- Port side of a blimp's gondola frame. It carries a tilt servo and one bearing of the tilt tube.
- Datum: the frame's middle, with x forward and z up, in mm.
- Tube bush: 7.05 mm outside, 11 mm flange, at (-16, -23).
- Servo: output at (-6.6, -10.1), body 22.8 × 12.2 centred at (-1.1, -10.1), M2 holes at x = -15.1 and 12.9. Its tabs lie on the inner face. It turns the tube through two gears of module 0.8 with 20 teeth each.
- Saddle above: underside at z = 27 for x = -17, rising 4 degrees forward; screws at (-77.5, 18.3) and (51.1, 27.3).
- Tray below: screws at (-30.5, -39) and (23.5, -39); booms of 5 × 9 pass through at x = -37 and 30, z = -39.
- A motor lead passes at (-8, 7).
- Receiver: 18 × 11, taped on the inner face with its centre at (40, -15).
- At servo stall the bush bears 23 N.
- 200 a year; every gram counts.

One flat plate can hold the servo and the bush, so a single cutting program sets the gears' 16 mm centre distance.

I use 1 mm aircraft plywood, cut by laser. The bush presses on its seat with 23 N / (7 × 1 mm²) = 3.3 MPa at stall, which plywood bears. The seat is reamed to 7 mm and masked for painting, because the bush has only 0.05 mm of press.

The servo's window is 23.2 × 13 mm, so the screws and not the body's edges set its place. The boom slots have 0.4 mm of play all round for the same reason: the tray's screws locate it.

The top edge follows the saddle's 4 degrees. Of the three small windows, the one above the servo passes the motor lead. The others, the round front hole and the rear notch take out weight.

The part in build123d (millimetres):

```python
"""Servo plate. The port side: a frame plate that also carries the servo. Drawn flat: y is the frame's z, and z runs inward from the outer face."""

import math
from build123d import *

PLATE = 1
PLATE_X = (-84, 61)  # ends of the plate's top edge, which lies under the saddle
PLATE_OUTLINE = ((PLATE_X[0], 12, 3), (-61, 12, 3), (-61, -1, 2), (-38, -1, 1.5), (-36, 3, 2), (-27, 3, 4), (-27, -11, 4),  # tail and upper prong, notch
                 (-64, -11, 2), (-64, -16, 2), (-53, -17, 2), (-53, -46, 4), (-26, -46, 3), (-20, -38, 3), (13, -38, 3), (19, -46, 3), (37, -46, 4), (PLATE_X[1], -21, 5))
PLATE_HOLE, PLATE_HOLE_D = (43, 5), 13
PLATE_WINDOWS = ((-39, 9, 20, 6, 2.5), (-14, 9.5, 21, 11, 3), (-43, -26, 12, 13, 3))  # centre, length, height, corner radius
DECK_AT, DECK_SLOPE = (-17, 27), 4  # the saddle's underside, which follows the belly; LUG_X is measured along it and LUG_Z square to it
LUG_X = (-61, 68)
LUG_Z = -4.5
BOOM_X, BOOM_Z = (-37, 30), -39
BOOM, BOOM_PLAY = (5, 9, 0.8), 0.4  # the tray's two I-section booms: width, height between the frame plates, wall; play in these
TRAY_SCREW_X = (-30.5, 23.5)
TILT_AT = (-16, -23)
BUSH_SEAT = 7
MODULE = 0.8
TEETH = 20
GEAR_DISTANCE, GEAR_LINE = MODULE * TEETH, 54  # the servo lies this far from the tube, ahead and above at this angle
SERVO_BODY, SERVO_AXIS_IN = (22.8, 12.2, 22.7), 5.9  # 9 g micro servo
SERVO_HOLES = 28
M2_CLEAR = 2.2
SERVO_MID = SERVO_BODY[0] / 2 - SERVO_AXIS_IN
SERVO_SCREWS = (SERVO_MID - SERVO_HOLES / 2, SERVO_MID + SERVO_HOLES / 2)
SADDLE = Pos(DECK_AT[0], 0, DECK_AT[1]) * Rot(0, -DECK_SLOPE, 0)


def polar(radius, angle):
    return Vector(radius * math.cos(math.radians(angle)), radius * math.sin(math.radians(angle)))


def rounded(corners):
    """Outline through corners (x, y, radius)."""
    with BuildSketch() as outline:
        Polygon(*[corner[:2] for corner in corners], align=None)
        for x, y, radius in corners:
            fillet(outline.vertices().sort_by_distance((x, y, 0))[0], radius)
    face = outline.face()
    return face if face.normal_at().Z > 0 else -face


def on_deck(x, z):
    """A point of the saddle, in the gondola's x and z."""
    point = (SADDLE * Pos(x, 0, z)).position
    return point.X, point.Z


SERVO_AT = tuple(Vector(TILT_AT) + polar(GEAR_DISTANCE, GEAR_LINE))[:2]
PLATE_SCREWS = [*[on_deck(x, LUG_Z) for x in LUG_X], *[(x, BOOM_Z) for x in TRAY_SCREW_X]]
SERVO_PLATE_SCREWS = [(SERVO_AT[0] + x, SERVO_AT[1]) for x in SERVO_SCREWS]


def make_frame_plate():
    """Side of the half-open body, with a seat for the tube's bush and a slot for each boom."""
    top = [(x, DECK_AT[1] + (x - DECK_AT[0]) * math.tan(math.radians(DECK_SLOPE)), 2) for x in PLATE_X]
    with BuildPart() as plate:
        with BuildSketch():
            add(rounded([top[0], *PLATE_OUTLINE, top[1]]))
            with Locations(*PLATE_SCREWS):
                Circle(M2_CLEAR / 2, mode=Mode.SUBTRACT)
            with Locations(TILT_AT):
                Circle(BUSH_SEAT / 2, mode=Mode.SUBTRACT)
            with Locations(PLATE_HOLE):
                Circle(PLATE_HOLE_D / 2, mode=Mode.SUBTRACT)
            for x, y, *size in PLATE_WINDOWS:
                with Locations((x, y)):
                    RectangleRounded(*size, mode=Mode.SUBTRACT)
            with Locations(*[(x, BOOM_Z) for x in BOOM_X]):
                RectangleRounded(BOOM[0] + 2 * BOOM_PLAY, BOOM[1] + 2 * BOOM_PLAY, BOOM_PLAY, mode=Mode.SUBTRACT)
        extrude(amount=PLATE)
    return plate.part


with BuildPart() as plate:
    add(make_frame_plate())
    with BuildSketch():
        with Locations((SERVO_AT[0] + SERVO_MID, SERVO_AT[1])):
            RectangleRounded(SERVO_BODY[0] + 0.4, SERVO_BODY[1] + 0.8, 1.2)
        with Locations(*SERVO_PLATE_SCREWS):
            Circle(M2_CLEAR / 2)
    extrude(amount=PLATE, mode=Mode.SUBTRACT)

result = plate.part
```
